- This part fixes a folding rotor arm to the left beam of a drone. Quantity: 2,000 a year.
- Datum: middle of the face where the arm butts; x out along the arm, z up along the hinge pin, mm.
- Beam: its outer face passes through x -56, its normal 31° from x toward +y. Along the beam from there, toward its middle: M6 at 50, ±10 and -52, ±16; 4 mm dowel at 50.
- A crossbeam behind the beam takes M5 screws at -80 ±5, 5 ±19.5, turned 14.5°, and a 4 mm dowel at -86, 6.
- Arm: butts at x 0; its tongue, 42 high over the bushes, turns 127° on a 10 mm pin at y 40.
- Latch: an M5 screw pulls 4.5 kN along x at y -44. It swings out 40° about a 10 mm barrel at x -11.
- A cable bundle passes along x through a 47 mm mouth in the arm.
- Load: 510 N upward, 730 out. Rain, dust and careless handling.

The arm bends the butt face by 510 N x 0.73 m = 372 N·m, while cables pass through its middle. A hollow barrel does both. At the face it is 57 mm outside and 50 inside, which is 588 mm². The face can only push; the latch and the hinge pin pull. The latch's 4.5 kN at 44 mm draws 4.5 x 44/40 = 4.95 kN from the pin at 40 mm, so 9.45 kN press the face. At full load its lower edge opens. Taken on the upper quarter of the ring, 147 mm² at a mean height of 24 mm, the force makes 64 MPa and carries 9.45 kN x 24 mm = 227 N·m. The other 145 N·m go through the pin into the lugs, whose middles are 50.6 mm apart: 2.9 kN each, one pulled and one pushed. With half the pin's 4.95 kN, the lower lug bears 5.3 kN on about 100 mm² beside the pin, or 53 MPa. 7075-T6 yields above 400 MPa, so both hold.

The barrel, two hinge lugs and a latch ear grow out of one flange. Forging in 7075-T6 makes that shape without milling it from a large block, and 2,000 a year justify the die. All walls lean for draft. Milling then cuts what mates: beam face, butt face, lug faces, bores and latch slot.

The lugs are 8.4 mm thick and 42.2 apart, which leaves the tongue 0.2 mm of play. The ear is 24 mm wide at the latch barrel, with a 7.4 mm slot, so the screw can swing out.

The flange is 8 mm thick and tapped for the M6 screws. It runs on over the crossbeam's end, where the M5 screws pass through. The barrel's mouth is chamfered where the cables bend.

CAD program (FreeCAD, mm):

```python
"""Front fork left."""

import math
import FreeCAD as App
import Part
from FreeCAD import Vector

PITCH = {3: 0.5, 4: 0.7, 5: 0.8, 6: 1, 8: 1.25, 10: 1, 12: 1}  # M10 and M12 are fine
CLEAR = {3: 3.4, 4: 4.5, 5: 5.5, 6: 6.6}
FRAME_AT, FRAME_SLOPE = (0, 35.5, 663), 11
BEAM_X = 185
BEAM_HALF = 364
CROSS_Y = 348
CROSS_SCREWS = [(y, z) for y in (-5, 5) for z in (-19.5, 19.5)]  # through fork and beam, so an arm's moment goes straight into the crossbeam
CROSS_DOWEL = (6, 0)
FORK_DOWEL = (50, 0)
DOWEL_D = 4
ARMS = {"front": dict(way=1, root=268, lean=14.5, sweep=31, fork=56),
        "rear": dict(way=-1, root=-268, lean=9.7, sweep=36.5, fork=71)}
MOUTH_CHAMFER = 1
HINGE_Y = 40
HINGE_PIN = 10
KNUCKLE_R = 12
LUG_IN = 21.1
LUG_OUT = 29.5
SPOT_D = 27
POCKET_R = 2.5
LUG_R, EAR_R, EDGE_R = 6, 7, 3  # edges of the lugs, of the latch ears, and the others
FORK_R, FORK_BORE, FORK_FLANGE, FORGE_STOCK, FORGE_DRAFT = 28.5, 48, 8, 1, 3
FORK_SCREWS = [(-52, -16), (-52, 16), (50, -10), (50, 10)]  # along and across the beam
LATCH_Y = -44
LATCH_TIP = -50.5
LATCH_HALF = 11.5
LATCH_SLOT = 7.4
ANCHOR_X = -11
FORK_SLOT = (-57, -34.3)
SLOT_DEEP = 18
BARREL_D = 10
X, Y, Z = Vector(1, 0, 0), Vector(0, 1, 0), Vector(0, 0, 1)


def sin(a):
    return math.sin(math.radians(a))


def cos(a):
    return math.cos(math.radians(a))


def tan(a):
    return math.tan(math.radians(a))


def frame(origin, z, x):
    return App.Placement(Vector(origin), App.Rotation(x, z.cross(x), z, "ZXY"))


def spot(place, *point):
    return place.multVec(Vector(*point))


def placed(place, shape):
    return shape.transformed(place.toMatrix())


def outline(points, radius=0.0, z=0.0):
    """A flat closed wire through corners (x, y) or (x, y, radius)."""
    corners, ends, edges = [Vector(p[0], p[1], z) for p in points], [], []
    for k, p in enumerate(corners):
        r = points[k][2] if len(points[k]) > 2 else radius
        if not r:
            ends.append((p,))
            continue
        back = (corners[k - 1] - p).normalize()
        on = (corners[(k + 1) % len(corners)] - p).normalize()
        half = math.degrees(back.getAngle(on)) / 2
        ends.append((p + back * (r / tan(half)), p + (back + on).normalize() * (r / sin(half) - r), p + on * (r / tan(half))))
    for before, corner in zip(ends[-1:] + ends, ends):
        if (before[-1] - corner[0]).Length > 1e-6:
            edges.append(Part.LineSegment(before[-1], corner[0]).toShape())
        if len(corner) > 1:
            edges.append(Part.Arc(*corner).toShape())
    return Part.Wire(edges)


def peg(base, along, d, length, draft):
    """A round of diameter d at its base, which narrows by the draft."""
    return Part.makeCone(d / 2, d / 2 - length * tan(draft), length, base, along)


def slab(xs, ys, zs, draft=0.0, r=0.0):
    """A block with upright corners of radius r, which narrows by the draft from the first z to the second."""
    def section(z):
        inset = abs(z - zs[0]) * tan(draft)
        (x0, x1), (y0, y1) = sorted(xs), sorted(ys)
        return outline([(x0 + inset, y0 + inset), (x1 - inset, y0 + inset), (x1 - inset, y1 - inset), (x0 + inset, y1 - inset)],
                       r and max(r - inset, 0.3), z)
    if not draft:
        return Part.Face(section(zs[0])).extrude(Z * (zs[1] - zs[0]))
    return Part.makeLoft([section(z) for z in zs], True, True)


def both(half):
    return -half, half


def drill(at, along, d, depth, core, drilled, lead=2.0):
    """What a drill of diameter core, and the reamer or tap after it, take away."""
    start = at - along * lead
    bit = Part.makeCylinder(core / 2, drilled + lead, start, along)
    bit = bit.fuse(Part.makeCone(core / 2, 0, core / 2 / tan(59), at + along * drilled, along))
    if core < d:
        bit = bit.fuse(Part.makeCylinder(d / 2, depth + lead, start, along))
    return bit


def hole(at, along, d, depth, reamed=False):
    """A drilled or reamed hole through a wall of that depth."""
    depth += 0.6
    if reamed:
        return drill(at, along, d, depth, round(d - 0.2, 1), depth + 0.8)
    return drill(at, along, d, depth, d, depth)


def tapped(at, along, m, depth):
    depth += 2 * PITCH[m]
    return drill(at, along, m, depth, round(m - PITCH[m], 1), depth + 2.5 * PITCH[m])


FRAME = App.Placement(Vector(FRAME_AT), App.Rotation(X, -FRAME_SLOPE))
YZ = frame((0, 0, 0), X, Y)


def root_frame(end):
    """The beam's outer face as the hinge sees it: x along the beam, z out of it."""
    a = ARMS[end]
    return frame((-a["fork"], 0, 0), Vector(cos(a["sweep"]), sin(a["sweep"]), 0), Vector(-sin(a["sweep"]), cos(a["sweep"]), 0))


def hinge_frame(end, side):
    """Middle of the joint face: x outward, z along the pin, which stands on +y."""
    a = ARMS[end]
    root = App.Placement(spot(FRAME, side * BEAM_X, a["root"], 0), App.Rotation(X, -a["lean"]))
    turn = frame((0, 0, 0), Z * (-side * a["way"]), Vector(side * cos(a["sweep"]), a["way"] * sin(a["sweep"]), 0))
    return root * turn * App.Placement(Vector(a["fork"], 0, 0), App.Rotation())


def cross_end(end, side):
    """On the beam's outer face over a crossbeam: x toward the beam's end, z outward."""
    way = ARMS[end]["way"]
    return frame(spot(FRAME, 0, way * CROSS_Y, 0) + X * (side * BEAM_X), X * side, Y * way)


def fork_tab(end, side):
    """The flange runs on over the crossbeam's end."""
    cross = hinge_frame(end, side).inverse() * cross_end(end, side)
    zs = [spot(cross, *p, 0).z for p in CROSS_SCREWS]
    reach = (BEAM_HALF - abs(ARMS[end]["root"]) - 1) * cos(ARMS[end]["sweep"])
    return placed(YZ, slab((-round(reach), -25), (round(min(zs)) - 5, round(max(zs)) + 5), (10, -70), -2, 7))


def fork_lug(deep):
    """A round-nosed finger about the pin, and a web from it to the barrel."""
    r = KNUCKLE_R - 0.2
    apex = r / sin(FORGE_DRAFT)
    half = (deep + apex) * tan(FORGE_DRAFT)

    web = placed(YZ, slab((6, HINGE_Y), (LUG_IN - 0.1, LUG_OUT - 2), (-2, -deep), -1.2))
    web = web.makeFillet(EDGE_R, [e for e in web.Edges
                                  if abs(e.CenterOfMass.x + 2) < 0.01 and abs(e.CenterOfMass.z - (LUG_OUT - 2)) < 0.01])
    crotch = placed(YZ, slab((16, FORK_R - 4), (10, LUG_IN + 1), (-2, -deep), -FORGE_DRAFT))  # fills the crotch under the web
    web = web.fuse(crotch).removeSplitter()

    lug = Part.Face(outline([(-deep, HINGE_Y - half), (apex, HINGE_Y, r), (-deep, HINGE_Y + half)])).extrude(Z * 50)
    lug = lug.common(placed(YZ, slab((-20, 80), (LUG_IN - 0.2, LUG_OUT + 0.3), (KNUCKLE_R + 1, -deep), -1.2)))
    for pick, edge in ((max, LUG_R), (min, 2)):
        flat = pick(lug.Faces, key=lambda f: f.CenterOfMass.z)
        lug = lug.makeFillet(edge, [e for e in flat.Edges if e.BoundBox.XMax > 1 - deep])
    return lug.fuse(web).removeSplitter()


def fork_forging(end, side):
    """Drawn along x, out of a flange that lies on the beam."""
    root, deep, draft = root_frame(end), 135, -FORGE_DRAFT
    lug = fork_lug(deep)

    flange = placed(YZ, slab((LATCH_TIP - 1.5, 53), both(25.5), (0, -deep), draft, 10))
    flange = flange.fuse(fork_tab(end, side)).removeSplitter()
    flange = flange.common(placed(root, slab(both(150), both(150), (-FORGE_STOCK, FORK_FLANGE))))

    fork = peg(Vector(FORGE_STOCK, 0, 0), -X, 2 * FORK_R, deep, draft)
    fork.rotate(Vector(0, 0, 0), X, -90)  # seam under the latch ears
    fork = fork.fuse([lug, lug.mirror(Vector(0, 0, 0), Z), flange]).removeSplitter()
    ears = placed(YZ, slab((LATCH_TIP, -12), both(LATCH_HALF), (FORGE_STOCK, -deep), draft, EAR_R))
    fork = fork.fuse(ears).removeSplitter()
    return fork.cut(peg(Vector(FORGE_STOCK + 1, 0, 0), -X, FORK_BORE, deep + 2, -2))


def fork_holes(end, side):
    root = root_frame(end)
    cross = hinge_frame(end, side).inverse() * cross_end(end, side)
    out = root.Rotation.multVec(Z)
    # Two dowels in the beam place a fork; the outer one places the crossbeam too.
    dowels = [spot(cross, *CROSS_DOWEL, 0), spot(root, *FORK_DOWEL, 0)]
    flange = ([tapped(spot(root, *p, 0), out, 6, FORK_FLANGE) for p in FORK_SCREWS]
              + [hole(spot(cross, *p, 0), out, CLEAR[5], FORK_FLANGE) for p in CROSS_SCREWS]
              + [hole(p, out, DOWEL_D + 0.02, FORK_FLANGE, reamed=True) for p in dowels])
    top = [hole(Vector(0, HINGE_Y, LUG_OUT), -Z, HINGE_PIN, 2 * LUG_OUT + 1, reamed=True),
           hole(Vector(ANCHOR_X, LATCH_Y, LATCH_HALF + 1), -Z, BARREL_D, 2 * LATCH_HALF + 2, reamed=True)]
    return flange + top


def latch_slot(ys, x0, x1):
    return placed(YZ, slab(ys, both(LATCH_SLOT / 2), (x0, x1), r=LATCH_SLOT / 2))


def mouth_chamfer(d, way):
    """On the edge of a joint face, where the harness bends."""
    return peg(-way, way, d + 2 * MOUTH_CHAMFER + 2, 6, 45)


end = "front"
side = -1

piece = fork_forging(end, side)
piece = piece.common(placed(root_frame(end), slab(both(150), both(150), (0, 150))))  # face on the beam
piece = piece.cut(slab((0, 20), (-70, HINGE_Y - KNUCKLE_R), both(50)))  # joint face
piece = piece.cut(placed(YZ, slab((HINGE_Y - SPOT_D / 2 + 0.4, 70), both(LUG_IN), both(SPOT_D / 2), r=POCKET_R)))  # room for the tongue
piece = piece.cut([Part.makeCylinder(SPOT_D / 2, 10, Vector(0, HINGE_Y, s * LUG_OUT), Z * s) for s in (1, -1)])
piece = piece.cut([latch_slot(FORK_SLOT, -SLOT_DEEP, 5), mouth_chamfer(FORK_BORE, -X)])
piece = piece.cut(fork_holes(end, side))

result = piece.removeSplitter()
Part.show(result)
```
